A coil spring stands on a cast suspension arm, but it leans 18° forward while the arm's top is level. Please design the piece between them.

Datum: the arm's top face, below the centre of the spring's end. That centre is 6.3 mm above the face. The spring is 20 mm outside and 15 mm inside. In the face, 6.9 mm behind the datum, is a hole 5.4 mm wide that tapers to 5.1 mm at 4 mm depth. The face ends 11.6 mm behind the datum, 9.3 mm ahead of it, 7.2 mm from it toward the mower's middle and 6.2 mm outward.

The spring presses with 50 N at rest and about 150 N in a hard landing. The arm tips 3° down and up to 7.5° up under it, so the end must not walk off, and metal must not grind on metal. Mud, water and sun reach it. Two per mower, 200,000 a year.

Because the arm tips under the spring, I want a piece that gives a little, and EPDM stands water and sun. It is moulded in one piece.

The body is a wedge, 21.5 mm across at the foot. Its upper face leans by the spring's 18°, so it is about 3 mm thick in front and 10 mm at the rear. The coil then lies flat on it all round. But the arm's face is only 13.4 mm wide, so the wedge overhangs it by 3.5 mm on the inner side and 4.5 mm on the outer. Of the coil's 137 mm² only some 65 mm², in front and at the rear on both sides of the arm's hole, have metal below: 150 N there is 2.3 MPa for a moment, and 50 N at rest is 0.77 MPa, which the rubber carries.

A cone stands up inside the coil. At its root it is 14.6 mm across, 0.4 mm less than the spring, and it narrows at 22° so that the spring finds its place by itself. Below, a tapered 5 mm peg drops into the arm's hole. It sits off the centre, so it keeps the wedge from turning as well as from sliding. The spring holds it down.

CAD program (build123d, mm):

```python
"""Spring seat."""

from functools import cache
from math import atan2, copysign, cos, radians, tan
from build123d import *

FRONT_X = 212
AXLE_Z = 85
STRUT_Y, STRUT_TILT, STRUT_LENGTH = 100, 18, 76
TOWER_X, TOWER_Z = 215, 156.5
CAP_CEILING = 19


def rect(x0, x1, y0, y1, radius=0):
    return [(x1, y0, radius), (x1, y1, radius), (x0, y1, radius), (x0, y0, radius)]


def edges_of(corners, by=0.0, z=0.0):
    """Lines and corner arcs of an outline that is grown by `by`."""
    p = [Vector(c[0], c[1], z) for c in corners]
    hand = copysign(1, sum(a.cross(b).Z for a, b in zip(p, p[1:] + p[:1])))
    bends = []
    for k, corner in enumerate(corners):
        come, go = (p[k] - p[k - 1]).normalized(), (p[(k + 1) % len(p)] - p[k]).normalized()
        turn = atan2(come.cross(go).Z, come.dot(go))
        out = Vector(come.Y + go.Y, -come.X - go.X).normalized() * hand
        tip = p[k] + out * (by / cos(turn / 2))
        radius = max(corner[2] + by * copysign(1, turn * hand), 0.3) if len(corner) > 2 and corner[2] else 0
        run = radius * abs(tan(turn / 2))
        bends.append((tip - come * run, tip - out * copysign(radius / cos(turn / 2) - radius, turn * hand), tip + go * run, radius))
    edges = []
    for (start, middle, end, radius), following in zip(bends, bends[1:] + bends[:1]):
        edges += [Edge.make_three_point_arc(start, middle, end)] if radius else []
        edges.append(Edge.make_line(end, following[0]))
    return edges


def prism(corners, z0, z1, draft=0.0, by=0.0):
    """An outline extruded from z0 to z1; it narrows by the draft angle on the way."""
    start = Wire(edges_of(corners, by, z0))
    if not draft:
        return Solid.extrude(Face(start), (0, 0, z1 - z0))
    return Solid.make_loft([start, Wire(edges_of(corners, by - abs(z1 - z0) * tan(radians(draft)), z1))], ruled=True)


def block(x0, x1, y0, y1, z0, z1, draft=0.0, radius=0):
    return prism(rect(x0, x1, y0, y1, radius), z0, z1, draft)


def peg(x, y, z0, z1, d, draft=0.0):
    """A round boss or hole, d across at z0, that narrows by the draft angle toward z1."""
    at, height = Plane((x, y, z0), x_dir=(1, 0, 0), z_dir=(0, 0, copysign(1, z1 - z0))), abs(z1 - z0)
    return Solid.make_cone(d / 2, d / 2 - height * tan(radians(draft)), height, at) if draft else Solid.make_cylinder(d / 2, height, at)


TOWER = Pos(TOWER_X, STRUT_Y, TOWER_Z) * Rot(Y=STRUT_TILT)


def above(place, z=0.0):
    return place * block(-400, 400, -400, 400, z, z + 200)


SEAT_PEG = (-21.5, STRUT_Y)


@cache
def make_spring_seat():
    """The origin lies on the front wheel's axle, 14.6 ahead of the brief's datum and 11 below it; x points forward, z up."""
    foot = Pos(-FRONT_X, -STRUT_Y, -AXLE_Z) * TOWER * Pos(Z=CAP_CEILING - STRUT_LENGTH)
    with BuildPart() as seat:
        add(peg(foot.position.X, 0, 11, 25, 21.5, 1) - above(foot))
        add([foot * peg(0, 0, -1, 6, 15.4, 22), peg(SEAT_PEG[0], 0, 12, 7, 5.1, 2)])
    return seat.part


result = make_spring_seat()
```
